A warehouse robot's table rests on two long steel box beams, 30 wide and 40 high, with their centrelines 250 apart. Short members join the beams and support the plate outside them.

- Nine per table, 9,000 a year, all alike: three between the beams and three outside each beam, at the middle and 330 to either side of it.
- Each end that meets a beam is welded to its upright face.
- The plate lies on the beams' top; a plastic tray hangs below, held by an M4 screw from underneath at mid-length of every member but the central one.
- Outside, the plate reaches 276 beyond the beam's face.
- Worst load on an outer member: 300 N m at the weld.

One length can serve all nine places. The clear distance between the beams is 250 − 30 = 220, and the same 220 outside a beam supports the plate to within 56 of its edge. So each member is a plain sawn tube with square ends.

It is 40 high, level with the beams above and below, and 30 wide. The load is lighter here than in the beams, so a 2 mm wall is enough. Its modulus is about 2,760 mm³, and 300 N m makes about 110 MPa at the weld. S355 leaves a wide margin.

The lower wall has one countersunk 6 mm hole at mid-length. In all but the central member it takes a flush M4 rivet nut, since 2 mm of wall would hold fewer than three turns of thread.

The part in build123d (millimetres):

```python
"""Outrigger."""

import math
from build123d import *

UP, DOWN = (0, 0, 1), (0, 0, -1)
BEAM_W = 30
BEAM_H = 40
OUTRIGGER_WALL = 2


def tan(degrees):
    return math.tan(math.radians(degrees))


def plain(points, d, depth, way=DOWN, **more):
    """Drilled holes, from their mouths; more: countersink (its diameter), ream."""
    return [dict(at=tuple(p), along=tuple(way), d=d, depth=depth, **more) for p in points]


def drill(holes):
    """Cuts a table of holes from the part in hand."""
    tools = []
    for hole in holes:
        r, depth = hole["d"] / 2, hole["depth"] + (0 if hole.get("blind") else 0.3)
        wall = [(r, -0.3)]
        if "tap" in hole:
            major, end = hole["tap"] / 2, hole["tap_depth"]
            wall, r = ([(major, -0.3), (major, end), (r, end)], r) if hole["blind"] else ([(major, -0.3)], major)
        if "countersink" in hole:
            wall = [(hole["countersink"] / 2 + 0.3, -0.3), (r, hole["countersink"] / 2 - r)]
        point = r / tan(70) if hole.get("blind") else 0
        outline = Wire.make_polygon([(x, 0, z) for x, z in [(0, -0.3), *wall, (r, depth), (0, depth + point)]])
        tools.append(Plane(hole["at"], z_dir=hole["along"]).location * Solid.revolve(Face(outline), 360, Axis.Z))
    add(tools, mode=Mode.SUBTRACT)


BEAM_X = 125
OUTRIGGER_L = 2 * BEAM_X - BEAM_W
RIVET_NUT = (6, 9, 10)  # body, countersunk head, length
OUTRIGGER_HOLES = plain([(0, 0, 0)], RIVET_NUT[0], OUTRIGGER_WALL, UP, countersink=RIVET_NUT[1])
BEAM_CORNER = 4
length = OUTRIGGER_L
wall = OUTRIGGER_WALL
holes = OUTRIGGER_HOLES

with BuildPart() as tube:
    with BuildSketch(Plane.XZ):
        with Locations((0, BEAM_H / 2)):
            RectangleRounded(BEAM_W, BEAM_H, BEAM_CORNER)
            RectangleRounded(BEAM_W - 2 * wall, BEAM_H - 2 * wall, BEAM_CORNER - wall, mode=Mode.SUBTRACT)
    extrude(amount=length / 2, both=True)
    drill(holes)

result = tube.part
```
